Inside a ring lamp an arm carries the phone holder from the ring's lowest point to its middle. The origin is the arm's pivot; y runs up the ring's face, z forward.

- Pivot: M4 screw through two lugs, 10.6 mm apart, which squeeze the arm with 600 N.
- Ring: flat back at z 5.5 mm; bore of 117 mm radius about y 126 mm, drafted 0.6° to 117.2 mm at the back, where its edge has a 3 mm radius. The arm passes forward through the bore.
- Travel: upright to 30° back, stopped by the ring itself.
- Phone holder: a ball centred at y 120, z 25 mm. Its neck points back, 7 mm thick, with two flats 5.4 mm apart from 11 to 14 mm behind the centre, and a 2.3 mm hole for a 2.9 mm screw. It must not turn.
- Moment about the pivot: 0.4 N m.
- Stowed, the arm lies in a 42 mm wide channel.
- 50,000 a year.

A steady 600 N squeeze and a bending load suit glass-filled nylon, PA6-GF30, moulded in one piece. The foot is 10.45 mm wide, so the lugs close only slightly before they grip.

Both stops are part of its outline. A heel with a 1.5 mm radius sits 8 mm below the pivot; at 30° it has moved forward to 8 x sin 30° + 1.5 = 5.5 mm, and meets the ring's back. The instep stops the arm upright.

The bar is 13.5 mm wide and 7 mm deep. It is open at the back, with a 3 mm front and sides of about 2.5 mm, which keeps the walls even down to y 30 mm. Below that the sides are about 4 mm thick and the root about 5 mm, so the gate belongs there, where sink is likeliest. At its root it flares to 17.7 mm and follows the ring's bore with 0.3 mm of clearance.

At the top a 2 mm boss has a slot for the neck's flats, so the ball can't turn, and the screw enters from behind.

The part in CadQuery (millimetres):

```python
"""Stem. Its foot is gripped by the ring's lugs, and stops on the ring's back: upright with its instep, 30 degrees back with its heel"""

from math import radians, tan
import cadquery as cq

WALL, RIB = 2.5, 1.5
CLEAR = {2.2: 2.5, 2.9: 3.5, 4: 4.2, 4.2: 5, 5: 5.2, 6: 6.3}  # holes that screws pass through
RING_R = 131
BAND = 28
STEM_PIVOT = cq.Vector(0, 5 - RING_R, -5.5)
TONGUE = 10.65
STEM_FOOT = 10.45
STEM_W, STEM_L, STEM_END, STEM_TOE, STEM_BACK, STEM_FRONT = 13.5, 120, 9.1, 26, 5, 12
ROOT_W, ROOT_L, ROOT_R = 18.5, 2.5, 8  # the stem's blend into the ring
NECK_D = 7
BALL_KEY = 5.4
KEY_BOSS = 2


def slope(angle):
    return tan(radians(angle))


def pad(size, z0, z1, angle, at=(0, 0), r=0):
    """A drafted rectangular feature with corner radius r."""
    outline = cq.Sketch().rect(*size)
    if r:
        outline = outline.vertices().fillet(r)
    return cq.Workplane("XY", origin=(*at, z0)).placeSketch(outline).extrude(z1 - z0, taper=angle)


foot = (
    cq.Sketch()
    .arc((0, 0), 5, 0, 360)
    .arc((0, -8), 1.5, 0, 360)
    .arc((-STEM_BACK, STEM_TOE), 2, 0, 360)
    .hull()
)
foot = (
    cq.Workplane(cq.Plane(origin=(0, 0, 0), xDir=(0, 0, -1), normal=(1, 0, 0)))
    .placeSketch(foot)
    .extrude(STEM_FOOT / 2, both=True)
)

bar = (
    cq.Workplane("XY", origin=(0, 0, STEM_BACK))
    .moveTo(-STEM_W / 2, STEM_END)
    .lineTo(STEM_W / 2, STEM_END)
    .lineTo(STEM_W / 2, STEM_L)
    .threePointArc((0, STEM_L + STEM_W / 2), (-STEM_W / 2, STEM_L))
    .close()
    .extrude(STEM_FRONT - STEM_BACK, taper=1)
    .faces(">Z")
    .edges()
    .fillet(0.6)
)

root_top = STEM_FRONT + ROOT_R
flare_end = ROOT_W / 2 - ROOT_L / slope(40)
root = (
    cq.Workplane("XY", origin=(0, STEM_END, STEM_BACK))
    .polyline([(-ROOT_W / 2, 0), (ROOT_W / 2, 0), (flare_end, ROOT_L), (-flare_end, ROOT_L)])
    .close()
    .extrude(root_top - STEM_BACK, taper=1)
    .union(pad((STEM_W - 0.2, ROOT_R), STEM_BACK, root_top, 1, (0, STEM_END + ROOT_R / 2)))
    .cut(
        cq.Workplane("YZ", origin=(0, STEM_END + RIB + ROOT_R, root_top))
        .circle(ROOT_R)
        .extrude(ROOT_W, both=True)
    )
    .intersect(
        cq.Workplane("XY", origin=(0, -STEM_PIVOT.y, STEM_BACK))
        .circle((2 * RING_R - BAND - 0.2) / 2)
        .extrude(root_top - STEM_BACK, taper=0.6)
    )
)

key_boss = (
    cq.Workplane("XY", origin=(0, STEM_L, STEM_FRONT))
    .circle(11.5 / 2)
    .extrude(KEY_BOSS, taper=1)
)
key_slot = (
    cq.Workplane("XY", origin=(0, STEM_L, STEM_FRONT - 1))
    .rect(NECK_D + 0.2, BALL_KEY + 0.2)
    .extrude(KEY_BOSS + 1)
)
key_hole = (
    cq.Workplane("XY", origin=(0, STEM_L, STEM_BACK))
    .circle(CLEAR[2.9] / 2)
    .extrude(STEM_FRONT - STEM_BACK)
)
pivot_hole = cq.Workplane("YZ").circle(CLEAR[4] / 2).extrude(TONGUE, both=True)

result = (
    bar.union(root)
    .union(foot)
    .cut(pad((STEM_W - 2 * WALL, STEM_L - STEM_TOE), STEM_BACK, STEM_FRONT - 3, 1, (0, (STEM_L + STEM_TOE) / 2 + 4), 4))
    .cut(pad((5.5, 22), -5, STEM_FRONT - 3, 1, (0, STEM_TOE - 3)))
    .cut(pad((5.5, 10), -5, WALL, 1, (0, 9.5)))
    .union(key_boss)
    .cut(key_slot)
    .cut(key_hole)
    .cut(pivot_hole)
)
```
